- The seat for a robot's base, welded on a square steel tube 350 mm across with 8 mm walls. 600 a year.
- Positions are from the robot's turning axis, x toward its back.
- Base: foot 343 mm square; four M16 screws at ±150, ±150 mm, which reach 23 mm below its face; two 10 mm dowels at x = 100, y = ±150, 12 mm deep.
- A bundle of cables rises on the axis and twists there.
- A motor 130 mm square, with a socket that stands out 8 mm on one side, hangs in the base at x = −102, y = 0. To be changed, it has to be moved toward the axis while it is still being lowered inside the base, and only then goes down through the seat.
- Tilt in an emergency stop: 3,528 N m. The base's casting must not be bent when it is screwed down.

Welding pulls a plate out of flat, and a base screwed to a warped seat would bend with it. So the plate is laser-cut from 25 mm S235, welded to the tube, and only then ground to 24.5 mm, tapped and reamed.

It matches the tube at 350 mm square. The thickness comes from the screws: they reach 23 mm down and stay within the thread. In an emergency stop each of two screws pulls 3,528 / 0.3 / 2 = 5.9 kN, which is little for M16.

One opening serves motor and cables. It runs from x = −150 to 50 mm and is 150 mm wide. The 130 mm motor has 10 mm on each side, which lets its 8 mm socket pass, and 70 mm to move lengthwise, and the cable bundle has 50 mm round the axis on the nearest side. In its place the motor reaches to x = −102 − 65 = −167 mm, 17 mm past the opening's end, so it must be moved at least 17 mm toward the axis before its housing comes down to the plate. The dowel holes go right through, so they ream cleanly.

The part in build123d (millimetres):

```python
"""Pedestal top."""

import math
from typing import NamedTuple
from build123d import *

PZ = (0, 0, 1)
ORIGIN = (0, 0, 0)
PITCH = {3: 0.5, 4: 0.7, 5: 0.8, 6: 1, 8: 1.25, 10: 1.5, 12: 1.75, 16: 2, 20: 2.5}
DRILL_POINT = 140


def spot(way, level, u, v):
    """A point on the plane square to way: (u, v) are (y, z), (x, z) or (x, y)."""
    return (level, u, v) if way[0] else (u, level, v) if way[1] else (u, v, level)


def spots(way, level, pattern):
    return [spot(way, level, u, v) for u, v in pattern]


def grid(us, vs):
    return [(u, v) for u in us for v in vs]


def oblong(u0, u1, v0, v1, r):
    return [(u0, v0, r), (u1, v0, r), (u1, v1, r), (u0, v1, r)]


def outline(way, level, corners, inset=0):
    """A closed wire through corners (u, v, radius), listed anticlockwise, moved inward by inset."""
    points, arcs = [Vector(u, v) for u, v, _ in corners], []
    for k, (p, (_, _, r)) in enumerate(zip(points, corners)):
        a, b = (p - points[k - 1]).normalized(), (points[(k + 1) % len(points)] - p).normalized()
        turn = math.atan2(a.cross(b).Z, a.dot(b))
        p += Vector(-a.Y - b.Y, a.X + b.X) * (inset / (1 + a.dot(b)))
        r = r and max(r - inset * math.copysign(1, turn), 0.5)
        leg = r * math.tan(abs(turn) / 2)
        arcs.append([Vector(spot(way, level, q.X, q.Y)) for q in (p - a * leg, p + (b - a).normalized() * (r / math.cos(turn / 2) - r), p + b * leg)])
    edges = []
    for arc, following in zip(arcs, arcs[1:] + arcs[:1]):
        if (arc[2] - arc[0]).length > 1e-5:
            edges.append(Edge.make_three_point_arc(*arc))
        if (following[0] - arc[2]).length > 1e-5:
            edges.append(Edge.make_line(arc[2], following[0]))
    return Wire(edges)


def prism(way, corners, start, end):
    return Solid.extrude(Face(outline(way, start, corners)), Vector(spot(way, end - start, 0, 0)))


def half_section(profile):
    """The face to revolve about z, through points (diameter, z)."""
    points = [(d / 2, 0, z) for k, (d, z) in enumerate(profile) if (d, z) != profile[k - 1]]
    return Face(Wire.make_polygon(points))


def spun(profile, at=ORIGIN, way=PZ):
    return Plane(at, z_dir=way).location * Solid.revolve(half_section(profile), 360, Axis.Z)


class Holes(NamedTuple):
    """Drilled, reamed or tapped holes; sink is a counterbore (d, depth), or with depth 0 a 90 degree countersink."""
    name: str
    way: tuple
    points: list
    d: float
    depth: float
    kind: str = "drill"
    sink: tuple = ()
    over: float = 0  # metal that may stand above the mouth
    fine: float = 0  # the pitch of a fine thread
    point: float = DRILL_POINT
    past: float = 1  # how far the drill goes past a reamer

    @property
    def pitch(self):
        return self.fine or PITCH[self.d]

    @property
    def drill(self):
        """Diameter and full depth of the drilled hole."""
        if self.kind == "tap":
            return self.d - self.pitch, self.depth + 2 * self.pitch
        return (self.d - 0.2, self.depth + self.past) if self.kind == "ream" else (self.d, self.depth)

    def cutters(self):
        d, depth = self.drill
        mouth = [(self.d, self.over)]
        if self.sink:
            wide, deep = self.sink
            mouth = [(wide, self.over), (wide, -deep), (self.d, -(deep or (wide - self.d) / 2))]
        tip = depth + d / 2 / math.tan(math.radians(self.point / 2))
        return [spun([(0, self.over), *mouth, (self.d, -self.depth), (d, -self.depth), (d, -depth), (0, -tip)], p, self.way) for p in self.points]


class Pocket(NamedTuple):
    """All metal inside an outline is milled away, from height above level down to level."""
    name: str
    way: tuple
    level: float
    corners: list
    height: float

    def cutters(self):
        return [prism(self.way, self.corners, self.level, self.level + sum(self.way) * self.height)]


def tapped(name, way, level, pattern, size, depth, **more):
    return Holes(name, way, spots(way, level, pattern), size, depth, "tap", **more)


def reamed(name, way, level, pattern, d, depth, **more):
    return Holes(name, way, spots(way, level, pattern), d, depth, "ream", **more)


def machine(*features, at=Location()):
    """Cuts the features from the part that is being built."""
    for batch in ([f for f in features if not isinstance(f, Holes)], [f for f in features if isinstance(f, Holes)]):
        if batch:
            add([at * cutter for feature in batch for cutter in feature.cutters()], mode=Mode.SUBTRACT, clean=False)


def plate(corners, thickness, *features):
    with BuildPart() as part:
        extrude(Face(outline(PZ, 0, corners)), thickness, dir=PZ)
        machine(*features)
    return part.part


BASE_BOLTS, BASE_DOWELS = grid((-150, 150), (-150, 150)), [(100, -150), (100, 150)]
PEDESTAL = 350
PEDESTAL_CORNER = 12
PEDESTAL_TOP_T = 24.5
PEDESTAL_OUTLINE = oblong(-PEDESTAL / 2, PEDESTAL / 2, -PEDESTAL / 2, PEDESTAL / 2, PEDESTAL_CORNER)
MOTOR_WELL = oblong(-150, 50, -75, 75, 12)  # the J1 motor is lowered into it to be changed
PEDESTAL_TOP_CUTS = [tapped("base bolts", PZ, PEDESTAL_TOP_T, BASE_BOLTS, 16, PEDESTAL_TOP_T + 4), reamed("dowels", PZ, PEDESTAL_TOP_T, BASE_DOWELS, 10, PEDESTAL_TOP_T + 1)]

result = plate(PEDESTAL_OUTLINE, PEDESTAL_TOP_T, *PEDESTAL_TOP_CUTS, Pocket('motor well', PZ, 0, MOTOR_WELL, PEDESTAL_TOP_T))
```
